Cold tubes, cords and a gas hose rise through a slot in the plastic deck of an ice-cooled dispenser. Close the slot, so that room air does not reach the cold parts below and wet them.

Dimensions are from the slot's front left corner, x right and y rearward:
- Slot 302 × 42 mm, corner radius 8 mm, through 13.5 mm of deck.
- Twelve 10 mm steel tubes at y 8: x 11, then 41 to 266 in steps of 25, then 291.
- At y 33.5: a 7.2 mm cord at x 103.5, two 2 mm leads at 203.5, a 7 mm cord at 273.5 and an 8 mm hose at 290.5.
- Positions vary by a few tenths of a millimetre.
- It is fitted from above, over the tube ends, without tools.
- 3,000 a year.

Fifteen holes, two slits and the outline have to seal at once on parts that never stand quite true, so a soft sheet that fills the slot suits better than a rigid plate with grommets. I use closed-cell EPDM sponge, 6 mm thick, which fits within the deck's depth.

The sheet is 2.5 mm larger than the slot on every side, 307 × 47 mm with 10.5 mm corners, and holds itself in by its squeeze. The tube holes are 9 mm, 1 mm under the tubes. The gas hose gets 7 mm and the cords 6 mm.

A 6 mm hole shared by the two thin leads leaves about 22 mm² open, and room air leaks through to the cold parts. So each lead has its own slit, 2 mm long, and the two lie 8 mm apart. A slit's edge measures 4 mm round and a lead 6.3 mm, so the sponge stretches tight round it. The leads go through before their terminals are crimped on.

A steel-rule die cuts outline, holes and slits in one stroke. It needs wide webs: the narrowest, in front of the tubes, is 6 mm.

The model, in CadQuery:

```python
"""Deck gasket. x and y run from the dispenser's middle: the slot's front left corner lies at x -178.5, y 244. The sheet's underside is at z 0."""

import cadquery as cq

TUBE = 10
INLETS = 10
INLET_PITCH = 25
INLET_X = [(i - (INLETS - 1) / 2) * INLET_PITCH for i in range(INLETS)]  # plain water, eight syrups, water from the pump
PLUG_T, PLUG_SQUEEZE = 6, 2.5  # the sponge's thickness, which is also the diameter of the cords' holes, and its oversize on every side
SODA_X = (INLET_X[-1], -167.5)
RISER_Y = 252
RISER_X = [*[x - INLET_PITCH for x in INLET_X], *SODA_X]
RISER_SLOT = ((SODA_X[-1] - 11, SODA_X[0] + 11), (RISER_Y - 8, 286))  # through the bin's deck
DUCT_Y, DUCT_X = 277.5, {"mains": -75, "24 V": 25, "probe": 95, "CO2": 112}  # the cords and the gas hose, behind the tubes
GAS_D = 8
SLIT_L, SLIT_W, SLIT_PITCH = 2, 0.2, 8  # one slit for each 24 V lead; the die only parts the sponge here, the width is for the model


def gasket(xs, ys, holes, slits):
    """Sponge that is squeezed into an opening and round what passes it. holes: x, y and diameter. slits: x and y."""
    sheet = (
        cq.Workplane("XY")
        .moveTo(sum(xs) / 2, sum(ys) / 2)
        .rect(xs[1] - xs[0] + 2 * PLUG_SQUEEZE, ys[1] - ys[0] + 2 * PLUG_SQUEEZE)
        .extrude(PLUG_T)
        .edges("|Z")
        .fillet(8 + PLUG_SQUEEZE)
    )
    for x, y, d in holes:
        sheet = sheet.pushPoints([(x, y)]).circle(d / 2).cutThruAll()
    for x, y in slits:
        sheet = sheet.pushPoints([(x, y)]).rect(SLIT_W, SLIT_L).cutThruAll()
    return sheet


LEAD_SLITS = [(DUCT_X["24 V"] + side * SLIT_PITCH / 2, DUCT_Y) for side in (-1, 1)]
DECK_GASKET = (*RISER_SLOT, [*[(x, RISER_Y, TUBE - 1) for x in RISER_X], *[(x, DUCT_Y, GAS_D - 1 if use == "CO2" else PLUG_T) for use, x in DUCT_X.items() if use != "24 V"]], LEAD_SLITS)

result = gasket(*DECK_GASKET)
```
